Under a wagon roof, a robot arm is bolted below a 22 mm slide plate, and two cross ribs on top of that plate stiffen it between two beams whose facing sides are 422 mm apart and 40 mm high. Measured from the middle of the rib's place, one M20 arm bolt comes up 22 mm toward one beam and 15 mm off the centre line, toward the other rib; its end stands 3 mm above the plate and it can load the rib with 14 kN. At 192 mm toward the other beam, one rib (the lower one in a plan from above with the bolt's beam on the right) also holds a cable chain's bracket on its top, with two M5 screws 22 mm apart across the rib, which reach 9 mm into it. The slide is welded and painted; 80 ribs are needed a year.

This is a short beam with a load near its middle, so a solid flat bar does the job. I saw 80 × 40 mm S355 to 422 mm; it fits between the beams, stands level with them and is welded to both and to the plate.

The arm bolt's end needs room, so a 22 mm hole goes right through. It also weakens the rib where the load acts. Taken as hinged at its ends and without the plate's help, the rib bends with 14,000 × 233 × 189/422 = 1.46 million N·mm. The remaining 58 mm of width gives 94 MPa, far below the steel's yield.

Two M5 threads, 11 mm deep, take the chain bracket. Both ribs get them: turned over, the same piece fits on the other side with its through hole over the matching bolt, so there is one drawing and no left and right hand.

The model, in CadQuery:

```python
"""Slide rib."""

import math
import cadquery as cq

DRILL_POINT = 140
PITCH = {3: 0.5, 4: 0.7, 5: 0.8, 6: 1, 8: 1.25, 10: 1.5, 12: 1.75, 16: 2, 20: 2.5}
TAP_DRILL = {3: 2.5, 4: 3.3, 5: 4.2, 6: 5, 8: 6.8, 10: 8.5, 12: 10.2, 16: 14, 20: 17.5}
CLEARANCE = {3: 3.4, 4: 4.5, 5: 5.5, 6: 6.6, 8: 9, 10: 11, 12: 13.5, 16: 17.5, 20: 22}
BASE_BOLT_D = 20
BASE_BOLT_SPOT = (166, -190)
BRIDGE_X = -35
SLIDE_BEAM = (80, 40)
SLIDE_BEAMS_X = (-72, 430)
SLIDE_RIB_Y = 205
TRUNK_CHAIN_BEND_X = 75  # bend: its centre
TRUNK_CHAIN_LOWER = 20  # lower: the straight run
TRUNK_BOLT_D = 5
TRUNK_BOLT_LENGTH = 45
TRUNK_BOLT_GRIP = 36  # grip: from the joint face to the head
TRUNK_BOLT_SPOTS = ((0, -11), (0, 11))
CHAIN_CLAMP = 24
CHAIN_BRACKET = 56


def tapped_hole(d, length, grip):
    """The room of a tapped hole with its pilot drill, down from the origin."""
    depth = math.ceil(length - grip + 2 * PITCH[d])
    r, pilot = d / 2, TAP_DRILL[d] / 2
    deep = depth + 2 * PITCH[d]
    point = pilot / math.tan(math.radians(DRILL_POINT / 2))
    return (
        cq.Workplane("XZ")
        .polyline([(0, 0), (r, 0), (r, -depth), (pilot, -depth), (pilot, -deep), (0, -deep - point)])
        .close()
        .revolve(360, (0, 0), (0, 1))
    )


SLIDE_RIB_X, SLIDE_RIB_LENGTH = sum(SLIDE_BEAMS_X) / 2, SLIDE_BEAMS_X[1] - SLIDE_BEAMS_X[0] - SLIDE_BEAM[0]

height = SLIDE_BEAM[1]
moving_end = TRUNK_CHAIN_BEND_X - TRUNK_CHAIN_LOWER - CHAIN_BRACKET - CHAIN_CLAMP / 2
clamp_x = moving_end - SLIDE_RIB_X
base_x, base_y = BASE_BOLT_SPOT

bar = (
    cq.Workplane("XY")
    .box(SLIDE_RIB_LENGTH, SLIDE_BEAM[0], height)
    .faces(">Z")
    .workplane(origin=(base_x - BRIDGE_X - SLIDE_RIB_X, base_y + SLIDE_RIB_Y, height / 2))
    .hole(CLEARANCE[BASE_BOLT_D])
)
trunk_hole = tapped_hole(TRUNK_BOLT_D, TRUNK_BOLT_LENGTH, TRUNK_BOLT_GRIP)
for x, y in TRUNK_BOLT_SPOTS:
    bar = bar.cut(trunk_hole.translate((clamp_x + x, y, height / 2)))

result = bar
```
